Between a robot's elbow and its rolling forearm sits this piece. Take the elbow axis as x, forward as y, up as z. At x 46 it bolts to the elbow reducer's 90 mm carrier with eight M8 on a 68 circle. The elbow motor faces it from the other side at x 20: 110 mm spigot, four M8 on a 145 circle. The forearm's drive unit sits on an axis at x 0, 200 mm higher, that points forward. Its flange lies at y 285, with a 115 mm body reaching 33 mm back and twelve M5 on a 132 circle. A 60 mm square motor drives that unit by belt from 104 mm away, and must be reachable for tightening. A valve box of 239 × 138 × 68 mm hangs behind. Cables pass from the elbow to the forearm. They enter through a foam-filled spout in a cover, which closes the belt motor's side with four M4. Two buffers on the lower arm, 20 mm across and 12 high, at x 73, end the elbow's turn at −88° and 153°. The elbow peaks at 612 N m and lifts this piece too. Oil mist; 300 a year.

Two drives at right angles, with cables between them, call for a hollow body, and weight beyond the elbow costs torque. So it is a cored sand casting in A356-T6.

At the elbow, one 26 mm wall carries the motor on one face and the reducer on the other. Both seats are bored on the same axis, so the input gear runs true. A hollow neck about 90 mm wide rises from there to a barrel 148 mm across with 6 mm walls. The barrel widens to 170 mm at the front, which gives the unit's screws full metal.

A box on the side, open at x 140, takes the belt motor. Its bracket screws to the machined rim, where a hand can reach it. The barrel's rear has a flat face for the valve box and a 48 mm opening for hoses and leads. A dog near the elbow meets the stops, so an overrun doesn't end in the gears.

CAD program (CadQuery, mm):

```python
"""Elbow housing."""

import math
import cadquery as cq

X, Y, Z = cq.Vector(1, 0, 0), cq.Vector(0, 1, 0), cq.Vector(0, 0, 1)
DRAFT, STOCK, LEAD = 1.1, 2, 0.5  # degrees on cast walls; stock on machined faces; lead-in chamfers
PITCH = {4: 0.7, 5: 0.8, 8: 1.25}
CLEAR = {6: 6.6, 8: 9}
PLUG_M = 8
PLUG_PITCH = 1


def polar(radius, degrees):
    return radius * math.cos(math.radians(degrees)), radius * math.sin(math.radians(degrees))


def facing(out, origin=(0, 0, 0)):
    return cq.Plane(cq.Vector(origin), Y if abs(out.x) > 0.9 else X, out)


def ring(centre, out, circle, count, start=0):
    return [facing(out, centre).toWorldCoords(polar(circle / 2, start + 360 * k / count)) for k in range(count)]


def turned(profile, plane):
    """A profile of (radius, height), revolved about the plane's normal."""
    section = cq.Plane(plane.origin, plane.xDir, plane.yDir * -1)
    return cq.Workplane(section).polyline(profile).close().revolve(360, (0, 0), (0, 1))


def bored(points, out, profile):
    return [turned(profile, facing(out, p)).val() for p in points]


def tapped(points, out, size, depth, through=False, above=0, fine=0):
    r = size / 2
    if through:
        return bored(points, out, [(0, above), (r, above), (r, -depth - 0.5), (0, -depth - 0.5)])
    pitch = fine or PITCH[size]
    d, full = round(size - pitch + 0.01, 1), depth + 3 * pitch
    return bored(points, out, [(0, above), (r, above), (r, -depth), (d / 2, -depth), (d / 2, -full), (0, -full - 0.3 * d)])


def recess(points, out, d, depth, through=False, above=0):
    end = -depth - 0.5 * through
    return bored(points, out, [(0, above), (d / 2, above), (d / 2, end), (0, end)])


def bolted(points, out, size, depth, head):
    r, end = CLEAR[size] / 2, -depth - 0.5
    return bored(points, out, [(0, 0), (head[0] / 2, 0), (head[0] / 2, -head[1]), (r, -head[1]), (r, end), (0, end)])


def seat(points, out, d, depth, through=False):
    """A seat or a reamed hole, with its lead-in chamfer."""
    r, end = d / 2, -depth - 0.5 * through
    return bored(points, out, [(0, 0), (r + LEAD, 0), (r, -LEAD), (r, end), (0, end)])


def belt_centres(length, large, small):
    """The distance between two pulleys of so many teeth under a belt of that length."""
    b = length - BELT_PITCH * (large + small) / 2
    return (b + math.sqrt(b * b - 2 * (BELT_PITCH * (large - small) / math.pi) ** 2)) / 4


ELBOW_RISE = 200
ELBOW_STOPS = (-88, 153)
ZERO_PIN, WRIST_PIN = 6, 4  # at each axis's zero a gauge pin enters a reamed hole in both links
BUFFER_D = 20
BUFFER_H = 12
SERVO_W = 130
SERVO_SPIGOT = 110
SERVO_PCD = 145
CARRIER_D, CARRIER_PCD, CARRIER_M = 90, 68, 8
MOTOR_WALL, SPIGOT_DEPTH, PILOT_DEPTH = 26, 6, 3  # from a motor's face to its reducer's carrier
UNIT_D, UNIT_PCD, UNIT_M = 115, 132, 5
BELT_PITCH = 5
ROLL_BELT = (385, 42, 28)
CLIP_REACH = 8
ARM_BUNDLE = 14
ELBOW_ZERO = 101
BUFFER_Y, BUFFER_R, DOG_TOP = 14, 80, 40
ELBOW_FACE, ELBOW_R, MOTOR_ROOM = 20, 78, 69
NECK_ROWS = [(-77, -8, 37, -10, 80, 7), (-62, -20, 43, -10, 98, 18), (-30, -31, 46, 0, 124, 28),
             (20, -39, 48, 20, 162, 36), (50, -40.5, 48, 39, 185, 37), (80, -41, 48, 60, 207, 38), (115, -41, 48, 86, 233.5, 38), (150, -41, 48, 112, 260, 38)]
NECK_ROOM = [(-30, -20, 36, 77, 114, 16), (20, -32, 41, 77, 153, 29), (60, -33, 41, 99, 183, 31), (95, -33, 41, 119, 209, 31),
             (128, -33, 41, 123, 231, 31), (160, -34, 41, 124, 250, 31)]
NECK_PORT, NECK_PORT_X, NECK_PORT_D = (140, 62), -39, 32
BARREL_FROM, BARREL_TO, BARREL_R, BARREL_FLANGE_R, BARREL_WALL = 105, 285, 74, 85, 6
SIDE_BOX_X, SIDE_BOX = 140, [(107, 107), (284.5, 107), (284.5, 278), (150, 278), (107, 233)]
SIDE_ROOM = [(114, 116), (275, 116), (275, 270), (154, 270), (114, 229)]
SIDE_WINDOW = [(114, 126), (263, 126), (263, 244), (140, 244), (114, 218)]
ELBOW_COVER_SCREWS = [(198, 120), (272, 121), (272, 251), (152, 251)]
ROLL_ANGLE = -21
ROLL_MOTOR_Z = ELBOW_RISE + polar(belt_centres(*ROLL_BELT), ROLL_ANGLE)[1]
ROLL_MOTOR_Y = 231
BRACKET_SLOTS = [(38, -16), (38, 16)]
SPOUT_ANGLE = 39
SPOUT_CLIP = cq.Vector(polar(210, SPOUT_ANGLE)) + cq.Vector(polar(ARM_BUNDLE / 2 + CLIP_REACH, SPOUT_ANGLE - 90))  # y, z
SPOUT_LIP, SPOUT_LIP_T = [(115, 118), (144.5, 81), (190, 118)], 8  # carries the side box's machined face on under the cover's cable spout and the foam in it
REAR_PORT, REAR_PORT_D = (107, 143), 32
BARREL_POST_Y, ROLL_ZERO = 165, 80.5
BARREL_WAY_D, BARREL_WAY_DROP = 48, 8  # the opening in the barrel's rear lies wholly under the valve box
NECK_BAND, NECK_BAND_W = [(101, -62), (243, 125), (225, 125), (85, -62)], 12
NECK_BOSSES = [(42, 0, 143), (-27, 10, 149)]  # x, z, and the face's y
REAR_BOSSES = [(119, 249, 12, 109), (88, 255, 9, 118)]  # x, z, radius, and the face's y
REAR_PAD, REAR_PAD_Y = (-58, 36), -81
POST, POST_DEPTH = (-BARREL_R - 2, BARREL_POST_Y, ELBOW_RISE - 16), 24

MOTOR_FACE = (ELBOW_FACE, 0, 0)
MOTOR_FLOOR = (ELBOW_FACE + SPIGOT_DEPTH, 0, 0)
MOTOR_BACK = ELBOW_FACE + MOTOR_WALL + PILOT_DEPTH
BARREL_FRONT = (0, BARREL_TO, ELBOW_RISE)
PLUG = (33, 0, ELBOW_R - LEAD)
HOUSING = dict(
    spigot=seat([MOTOR_FACE], -X, SERVO_SPIGOT, SPIGOT_DEPTH),
    shaft=recess([MOTOR_FLOOR], -X, 36, MOTOR_WALL - SPIGOT_DEPTH, True),
    carrier=bolted(ring(MOTOR_FLOOR, -X, CARRIER_PCD, 8, 22.5), -X, CARRIER_M, MOTOR_WALL - SPIGOT_DEPTH, (1.5 * CARRIER_M + 2.5, CARRIER_M + 0.5)),
    motor=tapped(ring(MOTOR_FACE, -X, SERVO_PCD, 4, 45), -X, 8, 15.5),
    pilot=seat([(MOTOR_BACK, 0, 0)], X, CARRIER_D, PILOT_DEPTH),
    # a plugged passage from the pinion's room in the motor's wall: fresh grease crosses the whole reducer to reach it
    passage=recess([PLUG], Z, 6.8, 60, True),
    outlet=tapped([PLUG], Z, PLUG_M, 10, above=2, fine=PLUG_PITCH),
    elbow_zero=seat([(48.5, 0, -ELBOW_ZERO)], X, ZERO_PIN, 12, True),
    roll_zero=seat([(0, BARREL_TO, ELBOW_RISE + ROLL_ZERO)], Y, WRIST_PIN, 25, True),
    fittings=tapped([(30, REAR_PAD_Y, z) for z in (-50, -36, 14, 28)], -Y, 5, 8),
    unit=seat([BARREL_FRONT], Y, UNIT_D, 21, True),
    rear=recess([(0, BARREL_FROM, ELBOW_RISE)], -Y, 116, 0, above=5),
    unit_screws=tapped(ring(BARREL_FRONT, Y, UNIT_PCD, 12, 15), Y, UNIT_M, 11),
    box=tapped([(x, BARREL_FROM, ELBOW_RISE + z) for x, z in (polar(39, a) for a in (0, 180, 270))], -Y, 5, 10, True),
    spare=tapped([(x, BARREL_FROM, ELBOW_RISE + z) for x, z in (polar(39, a) for a in (65, 115))], -Y, 5, 10, True),
    cover=tapped([(SIDE_BOX_X, *p) for p in ELBOW_COVER_SCREWS], X, 4, 10, True),
    bracket=tapped([(SIDE_BOX_X, ROLL_MOTOR_Y + y, ROLL_MOTOR_Z + z) for y, z in BRACKET_SLOTS], X, 5, 10, True),
    standoff=tapped([(SIDE_BOX_X, SPOUT_CLIP.x, SPOUT_CLIP.y)], X, 5, 10, True),
    port_face=recess([(NECK_PORT_X, *NECK_PORT)], -X, NECK_PORT_D + 8, 0, above=3),
    post=recess([POST], -X, CLEAR[6], POST_DEPTH, True),
)


def prism(points, radius, start, end, taper=0):
    """An outline in y and z, with rounded corners, extruded along x."""
    sketch = cq.Sketch().face(cq.Wire.makePolygon([cq.Vector(p) for p in points], close=True))
    if radius:
        sketch = sketch.vertices().fillet(radius).reset()
    return cq.Workplane("YZ", origin=(start, 0, 0)).placeSketch(sketch).extrude(end - start, taper=taper)


def limb(rows):
    """A loft through rounded sections (z, x0, x1, y0, y1, radius), widest where the mould parts across x."""
    slope, sections = math.tan(math.radians(2.5)), []
    for z, x0, x1, y0, y1, r in rows:
        points = [(x0, y0 - x0 * slope), (0, y0), (x1, y0 + x1 * slope), (x1, y1 - x1 * slope), (0, y1), (x0, y1 + x0 * slope)]
        face = cq.Face.makeFromWires(cq.Wire.makePolygon([cq.Vector(x, y, z) for x, y in points], close=True))
        face = face.fillet2D(max(r, 4), [v for v in face.Vertices() if abs(v.X) > 1])
        sections.append(face.outerWire())
    return cq.Workplane(obj=cq.Solid.makeLoft(sections))


def barrel(wall):
    """The barrel's outline, with its domed rear."""
    rear, r = (BARREL_FROM + 10 if wall else BARREL_FROM - STOCK), BARREL_R - wall
    front = [(r, BARREL_TO - 21), (0, BARREL_TO - 21)] if wall else [
        (r, BARREL_TO - 26), (BARREL_FLANGE_R, BARREL_TO - 19), (BARREL_FLANGE_R, BARREL_TO), (0, BARREL_TO)]
    chord = math.hypot(28, 32)
    bulge = (40 - math.sqrt(40**2 - chord**2 / 4)) / chord  # the dome's radius is 40
    return (
        cq.Workplane("XY", origin=(0, 0, ELBOW_RISE))
        .moveTo(r - 28, rear)
        .threePointArc((r - 14 + 32 * bulge, rear + 16 - 28 * bulge), (r, rear + 32))
        .polyline([*front, (0, rear if wall else rear - 1)], includeCurrent=True)
        .close()
        .revolve(360, (0, 0), (0, 1))
    )


def zero_lug():
    lean = -math.degrees(math.asin((28 - 10) / (ELBOW_ZERO - 45)))
    (a, b), (c, d) = polar(10, lean), polar(28, lean)
    return (
        cq.Workplane("YZ", origin=(37, 0, 0))
        .moveTo(-a, b - ELBOW_ZERO)
        .threePointArc((0, -ELBOW_ZERO - 10), (a, b - ELBOW_ZERO))
        .lineTo(c, d - 45)
        .threePointArc((0, 28 - 45), (-c, d - 45))
        .close()
        .extrude(MOTOR_BACK - 0.5 - 37)
    )


def stop_dog():
    """The dog of the elbow's stops."""
    reach = [BUFFER_R - (BUFFER_D + 1) / 2, BUFFER_R + (BUFFER_D + 1) / 2]
    turn = -ELBOW_STOPS[0]
    low_in, low_out = [cq.Vector(polar(r, turn - 90)) + cq.Vector(polar(BUFFER_Y + BUFFER_H, turn)) for r in reach]
    top_in, top_out = [cq.Vector(polar(r, DOG_TOP)) for r in reach]
    return prism([low_in, low_out, (114, low_out.y + 1), (114, top_out.y), top_out, top_in], 1, MOTOR_BACK - 6, 84)


def elbow_housing_skin():
    back = MOTOR_BACK
    skin = limb(NECK_ROWS)
    skin = skin.union(turned([(0, ELBOW_FACE - STOCK), (ELBOW_R, ELBOW_FACE - STOCK), (ELBOW_R, back - 10), (ELBOW_R - 8, back), (0, back)], facing(X)))
    skin = skin.union(
        cq.Workplane("YZ", origin=(ELBOW_FACE - STOCK, 0, 0))
        .polarArray(SERVO_PCD / 2, 45, 360, 4)
        .circle(11)
        .extrude(back - 4 - ELBOW_FACE + STOCK)
    )
    skin = skin.union(zero_lug()).union(stop_dog())
    skin = skin.union(prism([(REAR_PAD_Y, REAR_PAD[0]), (-40, REAR_PAD[0]), (-40, REAR_PAD[1]), (REAR_PAD_Y, REAR_PAD[1])], 2, 22, 38))
    for x, z, y in NECK_BOSSES:
        skin = skin.union(turned([(0, 110), (9, 110), (9, y - 3), (6, y), (0, y)], facing(Y, (x, 0, z))))
    skin = skin.union(prism(NECK_BAND, 0, 0, NECK_BAND_W, DRAFT))
    skin = skin.union(barrel(0))
    skin = skin.union(prism(SIDE_BOX, 12, 0, SIDE_BOX_X, DRAFT))
    skin = skin.union(prism(SPOUT_LIP, 2, SIDE_BOX_X - SPOUT_LIP_T, SIDE_BOX_X, DRAFT))
    for x, z, r, y in REAR_BOSSES:
        skin = skin.union(turned([(0, y), (r - 1, y), (r, y + 1), (r, 150), (0, 150)], facing(Y, (x, 0, z))))
    return skin.union(turned([(0, 0), (9, 0), (14, -15), (0, -15)], facing(-X, POST)))


def elbow_housing_rooms():
    return (
        prism(SIDE_ROOM, 6, 9, SIDE_BOX_X - 10)
        .cut(cq.Workplane("XZ", origin=BARREL_FRONT).circle(BARREL_R + 1).extrude(21))
        .union(barrel(BARREL_WALL))
        .union(limb(NECK_ROOM))
        .union(prism(SIDE_WINDOW, 6, 100, SIDE_BOX_X + 30))
        .union(cq.Workplane("XZ", origin=(0, BARREL_TO + 30, ELBOW_RISE)).circle(UNIT_D / 2 - STOCK).extrude(60))
        .union(cq.Workplane("XZ", origin=(0, BARREL_FROM + 20, ELBOW_RISE - BARREL_WAY_DROP)).circle(BARREL_WAY_D / 2).extrude(45))
        .union(cq.Workplane("YZ", origin=(-60, *NECK_PORT)).circle(NECK_PORT_D / 2).extrude(60))
        .union(cq.Workplane("XZ", origin=(REAR_PORT[0], 125, REAR_PORT[1])).circle(REAR_PORT_D / 2).extrude(25))
        .cut(turned([(0, 0), (12, 0), (8, -POST_DEPTH), (0, -POST_DEPTH)], facing(-X, POST)))
        .union(
            cq.Workplane("YZ", origin=(-60, 0, 0))
            .rect(2 * MOTOR_ROOM, 2 * MOTOR_ROOM)
            .extrude(60 + ELBOW_FACE - STOCK)
            .edges("|X")
            .fillet(12)
        )
        .union(prism([(0, 83), (BARREL_FROM + 1, 83), (BARREL_FROM + 1, 148), (0, 148)], 4, -60, 65))  # room for the valve box
    )


servo_room = cq.Workplane("YZ").rect(SERVO_W + 3, SERVO_W + 3).extrude(ELBOW_FACE).edges("|X").fillet(11)
housing = elbow_housing_skin().cut(elbow_housing_rooms()).cut(servo_room)
cutters = [cutter for holes in HOUSING.values() for cutter in holes]

result = cq.Workplane(obj=housing.val().cut(*cutters).clean())
```
